At the end of its travel, a scanner's probe arm is parked by a ramp that presses on a roller. This part holds the ramp on the drive block.

Coordinates start on the rail's axis at the block's end face: x into the block, y forward, z up. The block's top is at z = 34, with M3 threads at x = 22 and 60, y = 6.5 and 15.5. The block ends at x = 73, and its front face is at y = 20.

The ramp is 8 mm thick, from y = −9 to −1, and its flat foot stands at z = 39, from x = 47.5 to 66.7. It has a 4 mm pin hole at (52, 45), an M4 thread at (52, 54) and an M3 thread at (66.5, 48), given as x, z. Its nose reaches out to x = −10. The roller's lane, x below 35 and y below 3, must stay free.

At full drive force the roller pushes up with 180 N and along x with 89 N, at x = −3, z = 59.5. 40 a year, outdoors.

The nose overhangs the pin by 62 mm, so the bracket's main job is to stop the ramp from tipping. The 5 mm base brings its top to z = 39, where the ramp's tail bears down. The 4 mm pin then carries about 940 N, shared by a cheek on each side. Each cheek is 4 mm thick, so the pin presses on it with 470/(4 x 4) = 29 MPa.

The cheeks stand 8.2 mm apart for the 8 mm ramp. The front one rises to z = 61 and takes the two screws that draw the ramp against it. The rear one only holds the pin, so it is a low triangle.

The base is L-shaped, to leave the roller's lane free. Its front arm reaches out to the screws at x = 22. They have 50 mm of leverage about the edge at x = 72 and see roughly 300 N as a pair, most of it in the one nearer the ramp.

I mill it in one piece from 6061 and hard anodise it.

CAD program (CadQuery, mm):

```python
"""Ramp bracket. A base with a cheek on each side of the ramp."""

import cadquery as cq

CLEAR = {3: 3.4, 4: 4.5, 5: 5.5, 6: 6.6, 8: 9.0}  # ISO 273 medium
GRIP = 0.02  # interference of press fits
DOWEL_D = 4
DRIVE_BLOCK_FRONT = 20
DRIVE_BLOCK_HIGH = 34
RAMP_Y = -1
RAMP_T = 8
RAMP_BASE_T = 5
RAMP_CHEEK_T = 4
RAMP_FOOT, LANE_END, LANE_FRONT = DRIVE_BLOCK_HIGH + RAMP_BASE_T, 35, 3
RAMP_BASE_SCREWS, RAMP_THUMB, RAMP_PIN, RAMP_SCREW = [(x, y) for x in (22, 60) for y in (6.5, 15.5)], (52, 54), (52, 45), (66.5, 48)


def outline(corners):
    """A polygon through (u, v) or (u, v, corner radius)."""
    points = [c[:2] for c in corners]
    sketch = cq.Sketch().polygon(points + points[:1])
    for u, v, radius in (c for c in corners if len(c) > 2 and c[2]):
        sketch = sketch.reset().vertices(cq.selectors.NearestToPointSelector((u, v, 0))).fillet(radius)
    return sketch.reset()


RAMP_SLOT_REAR = RAMP_Y - RAMP_T - 0.2

base, foot, front, rear = DRIVE_BLOCK_HIGH, RAMP_FOOT, DRIVE_BLOCK_FRONT - 1, RAMP_SLOT_REAR - RAMP_CHEEK_T
root = [(38, foot, 3.5), (LANE_END, foot, 0), (LANE_END, base, 0), (72, base, 0)]

front_cheek = (
    cq.Workplane("XZ", origin=(0, RAMP_Y, 0))
    .placeSketch(outline(root + [(72, 52, 4), (57, 61, 7), (45, 61, 6)]))
    .extrude(-RAMP_CHEEK_T)
)
rear_cheek = (
    cq.Workplane("XZ", origin=(0, rear, 0))
    .placeSketch(outline(root + [(72, foot, 0), (66, foot, 3.5), (RAMP_PIN[0], 53, 6)]))
    .extrude(-RAMP_CHEEK_T)
)

bracket = (
    cq.Workplane("XY", origin=(0, 0, base))
    .polyline([(14, LANE_FRONT), (LANE_END, LANE_FRONT), (LANE_END, rear), (72, rear), (72, front), (14, front)])
    .close()
    .extrude(RAMP_BASE_T)
    .union(front_cheek)
    .union(rear_cheek)
)

bracket = (
    bracket.copyWorkplane(cq.Workplane("XY", origin=(0, 0, foot)))
    .pushPoints(RAMP_BASE_SCREWS)
    .hole(CLEAR[3], RAMP_BASE_T)
)
bracket = (
    bracket.copyWorkplane(cq.Workplane("XZ", origin=(0, RAMP_Y, 0)))
    .pushPoints([RAMP_THUMB])
    .hole(CLEAR[4], RAMP_CHEEK_T)
)
bracket = (
    bracket.copyWorkplane(cq.Workplane("XZ", origin=(0, RAMP_Y, 0)))
    .pushPoints([RAMP_SCREW])
    .hole(CLEAR[3], RAMP_CHEEK_T)
)
pin_d = DOWEL_D - GRIP
bracket = (
    bracket.copyWorkplane(cq.Workplane("XZ", origin=(0, rear, 0)))
    .pushPoints([RAMP_PIN])
    .cskHole(pin_d, pin_d + 0.6, 90, RAMP_Y + RAMP_CHEEK_T - rear)
)

result = bracket
```
